- Two white covers on a robot's back leave an 8 mm gap between them, from 718 to 726 mm above the floor. It should read as a clean black line, with nothing of the inside showing.
- Both covers are 3 mm thick. Their outside there is half an oval: about 180 mm half width, 149 mm deep, exponent 2.25. Its half width grows upward by roughly 2 mm per 10 mm; its depth hardly changes.
- The half oval ends at side seams in the plane of its full width.
- Behind each side seam stands a rail, fixed to the front cover, that reaches 14 mm to the rear of that plane. From 636 to 724 mm above the floor its outside lies 5.3 mm below the covers' surface. The frame's nearest tab lies about 5.6 mm below that surface.
- The lower cover stays on when the upper one is taken off to the rear.
- No load; people may poke at the line. Indoors.
- Needed: 150 a year.

The line needs a black surface that follows the covers from inside, so the band is a thin half hoop, vacuum formed in the covers' own shape. I use 2 mm ABS that is black right through: it needs no paint, and a scratch stays black.

It spans 704 to 740 mm, 14 mm behind each cover. The lower 14 mm is the glue surface; the band stays with the lower cover. The upper 14 mm is left free, so the upper cover can leave to the rear, while a slanting look into the gap still meets black.

Its outside lies 3.1 mm below the covers' surface: their thickness and 0.1 mm for glue. Its inside, 5.1 mm below, clears the rails by 0.2 mm and the frame by about 0.5 mm, so the band must not be thicker. The ends stop 0.3 mm short of the side seams' plane. It has no holes or ribs, so trimming is the only work after forming.

CAD program (build123d, mm):

```python
"""Back joint band."""

import functools
import math
from itertools import accumulate
from build123d import *

WALL = 3  # formed ABS covers, on average
THIN = 2  # bands, rings and trim
GLUE = 0.1
SEAM = 0.3  # play at a cover's edge
TRUNK = (  # (height, half width, depth to the front, depth to the back, fullness)
    (380, 170, 170, 170, 2), (400, 161, 161, 161, 2), (425, 155, 154, 154, 2), (465, 152, 149, 149, 2.05), (525, 155, 147, 147, 2.1),
    (590, 161, 147, 147, 2.15), (670, 171, 149, 148, 2.2), (720, 180, 151, 149, 2.25), (780, 196, 154, 151, 2.3), (845, 208, 155, 153, 2.3),
    (905, 213, 154, 154, 2.35), (955, 214, 151, 155, 2.35), (1005, 211, 146, 155, 2.35), (1055, 203, 138, 153, 2.35), (1120, 187, 125, 149, 2.3),
    (1152, 172, 117, 145, 2.2), (1164, 162, 110, 143, 2.1), (1173, 152, 96, 141, 2.05), (1181, 142, 79, 138, 2), (1195, 120, 52, 132, 2),
    (1210, 97, 36, 124, 2), (1226, 72, 27, 113, 2))
BACK = tuple((z, a, b, n) for z, a, f, b, n in TRUNK)
BACK_BAND = (704, 740)
FAR = 300  # longer than any cover is deep


def block(x, y, z):
    """A box between two values on each axis."""
    (x0, x1), (y0, y1), (z0, z1) = sorted(x), sorted(y), sorted(z)
    return Solid.make_box(x1 - x0, y1 - y0, z1 - z0, Plane((x0, y0, z0)))


@functools.cache
def row_at(rows, z):
    """Half width, half depth and fullness at a height, on curves through the rows that never overshoot them."""
    k = min(max(sum(row[0] <= z for row in rows) - 1, 0), len(rows) - 2)
    rates = [[(v - u) / (b[0] - a[0]) for u, v in zip(a, b)] for a, b in zip(rows, rows[1:])]
    slopes = [[2 * p * q / (p + q) if p * q > 0 else 0 for p, q in zip(rates[max(i - 1, 0)], rates[min(i, len(rates) - 1)])] for i in (k, k + 1)]
    h = rows[k + 1][0] - rows[k][0]
    t = (z - rows[k][0]) / h
    return [(1 + 2 * t) * (1 - t) ** 2 * a + t * (1 - t) ** 2 * h * p + t * t * (3 - 2 * t) * b + t * t * (t - 1) * h * q for a, b, p, q in zip(rows[k], rows[k + 1], *slopes)][1:]


def on_skin(rows, z, angle, inset=0):
    """The point at height z and at an angle round the section, inset below the skin, and the outward normal there."""

    def point(height, turn):
        a, b, n = row_at(rows, height)
        c, s = math.cos(math.radians(turn)), math.sin(math.radians(turn))
        reach = (abs(c) ** n + abs(s) ** n) ** (-1 / n)
        return Vector(a * c * reach, b * s * reach, height)

    level = z
    for _ in range(4):
        normal = (point(level, angle + 0.1) - point(level, angle - 0.1)).cross(point(level + 1, angle) - point(level - 1, angle)).normalized()
        level = z + inset * normal.Z
    return point(level, angle) - normal * inset, normal


@functools.cache
def skin(rows, low, high, inset=0, step=16):
    """The solid within a cover's skin from low to high, lofted through even sections; with inset, what lies that far below the skin."""
    heights = [low + (high - low) * k / 200 for k in range(201)]
    outline = [(z, *row_at(rows, z)[:2]) for z in heights]
    run = [0, *accumulate(math.dist(a, b) for a, b in zip(outline, outline[1:]))]
    count, sections = max(math.ceil(run[-1] / step), 4), []
    for i in range(count + 1):
        z = min(zip(run, heights), key=lambda pair: abs(pair[0] - run[-1] * i / count))[1]
        quarter = [on_skin(rows, z, 90 - 9 * k, inset)[0] for k in range(11)]
        half = quarter + [Vector(p.X, -p.Y, z) for p in quarter[-2::-1]]
        ring = half + [Vector(-p.X, p.Y, z) for p in half[-2:0:-1]]
        start = 20 if rows is BACK else 0  # the section closes on the half that is cut away
        sections.append(Wire([Edge.make_spline(ring[start:] + ring[:start], periodic=True, parameters=list(range(41)))]))
    return Solid.make_loft(sections)


def half(side, low, high):
    """The room of the front (-1) or the back (1) covers between two heights."""
    return block((-FAR, FAR), (side * SEAM, side * FAR), (low, high))


def back_band_body(inset):
    return skin(BACK, BACK_BAND[0] - 4 - inset, BACK_BAND[1] + 4 + inset, WALL + GLUE + inset)


with BuildPart() as band:
    add(back_band_body(0))
    add(back_band_body(THIN), mode=Mode.SUBTRACT)
    add(half(1, *BACK_BAND), mode=Mode.INTERSECT)

result = band.part
```
